This is the first link of a robot finger that people hold. The origin is its pivot, with x along the pivot, z along the finger and +y the back of the hand; it closes toward −y by up to 100°.
- It turns round a fixed servo that spans x = ±13.5 and y = ±12, reaching z = 9 ahead. The horn, at x = +13.5, takes two 4 mm rivets at z = ±6; a third, on the axis, is the pivot at x = −13.5. Rivets grip 4 mm; heads are 6 mm.
- A fixed eye, radius 3.8, stands on the servo's holder at y = −16, z = 1.
- The next link pivots at z = 50 on a 3 mm pin, 32 mm long, fixed here. Its hub is 16 mm wide and reaches back to z = 30.2.
- A 5.7 mm wide rod runs in the middle, up to y = 9.2 when straight.
- Neighbouring fingers are 42 mm away.
- Servo stall: 0.39 N m. Eight a year.

The link has to be a smooth finger outside and mostly room for other parts inside. Printing in resin makes that in one piece.

It is 36 mm wide, which leaves 6 mm to the next finger, with rounded corners for the hand that holds it. Two cheeks, 4.5 and 4.3 mm thick, straddle the servo. The rivet heads sink in by 0.5 mm, which on the horn's side leaves just the 4 mm that they grip. At stall the horn's rivets take 0.39 / 0.012 = 33 N each.

On the palm side the hollow goes up to z = 21, because the curling finger brings the fixed eye up to z = 19.8. Toward the back it stops at z = 12, and the material left there ties the cheeks together. A 6.3 mm slot, open to the palm, lets the rod through.

From z = 28.7 a 16.3 mm gap takes the next link's hub, with 1.5 mm behind it. The pin's hole is 3.2 mm, to leave room for glue.

The part in CadQuery (millimetres):

```python
"""Phalanx. The driven link."""

from math import acos, atan2, cos, hypot, sin
import cadquery as cq

SERVO_D = 27
HORN_CIRCLE = 12
RIVET_D = 4
RIVET_HEAD = 6
RIVET_GRIP = 4
PIN_D = 3
RUN = 0.3
PIN_HOLE, RIVET_HOLE = (d + 0.2 for d in (PIN_D, RIVET_D))  # the pin is set in epoxy, rivets pass freely
PHALANX, PHALANX_W, HUB_W, SLOT_W = 50, 36, 16, 6
LEVER_PIN = (6, -16)
EYE_R = 3.8


def belt(plane, *circles):
    """The convex outline round circles (x, y, r), given anticlockwise."""
    runs = []
    for (x0, y0, r0), (x1, y1, r1) in zip(circles, circles[1:] + circles[:1]):
        a = atan2(y1 - y0, x1 - x0) - acos((r0 - r1) / hypot(x1 - x0, y1 - y0))
        runs.append(((x0 + r0 * cos(a), y0 + r0 * sin(a)), (x1 + r1 * cos(a), y1 + r1 * sin(a))))
    outline = cq.Workplane(plane).moveTo(*runs[0][0])
    for (_, end), (following, _) in zip(runs, runs[1:] + runs[:1]):
        outline = outline.lineTo(*end).tangentArcPoint(following, relative=False)
    return outline.close()


HORN_RIVETS = [(0, s * HORN_CIRCLE / 2) for s in (-1, 1)]

heel, crown, waist = 10.5, 13, 28
link = belt("YZ", (0, 0, heel), (2, waist, crown), (0, PHALANX, crown)).extrude(PHALANX_W / 2, both=True)
link = link.intersect(
    cq.Workplane("XY", origin=(0, 0, -heel))
    .rect(PHALANX_W, 32)
    .extrude(PHALANX + heel + crown)
    .edges("|Z")
    .fillet(11)
)
link = link.cut(  # over the servo
    cq.Workplane("YZ", origin=(SERVO_D / 2, 0, 0))
    .polyline([(-20, -20), (20, -20), (20, 12), (9.5, 12), (9.5, 21), (-20, 21)])
    .close()
    .extrude(-SERVO_D - 0.2)
)
link = link.cut(  # slot for the coupler
    cq.Workplane("XY")
    .box(SLOT_W + RUN, 30, PHALANX, centered=(True, False, False))
    .translate((0, 9.5 - 30, 0))
)
link = link.cut(  # round the last link's hub
    cq.Workplane("XY")
    .box(HUB_W + RUN, 40, PHALANX, centered=(True, True, False))
    .translate((0, 0, PHALANX + LEVER_PIN[1] - EYE_R - 1.5))
)
sunk = PHALANX_W / 2 - SERVO_D / 2 - RIVET_GRIP
link = (
    link.copyWorkplane(cq.Workplane("YZ", origin=(PHALANX_W / 2, 0, 0)))
    .pushPoints(HORN_RIVETS)
    .cboreHole(RIVET_HOLE, RIVET_HEAD + RUN, sunk, RIVET_GRIP + 1)
)
link = (
    link.copyWorkplane(cq.Workplane("ZY", origin=(-PHALANX_W / 2, 0, 0)))
    .pushPoints([(0, 0)])
    .cboreHole(RIVET_D + RUN, RIVET_HEAD + 2 * RUN, sunk, RIVET_GRIP + 1)
)
link = (
    link.copyWorkplane(cq.Workplane("YZ", origin=(PHALANX_W / 2, 0, 0)))
    .pushPoints([(0, PHALANX)])
    .hole(PIN_HOLE)
)

result = link
```
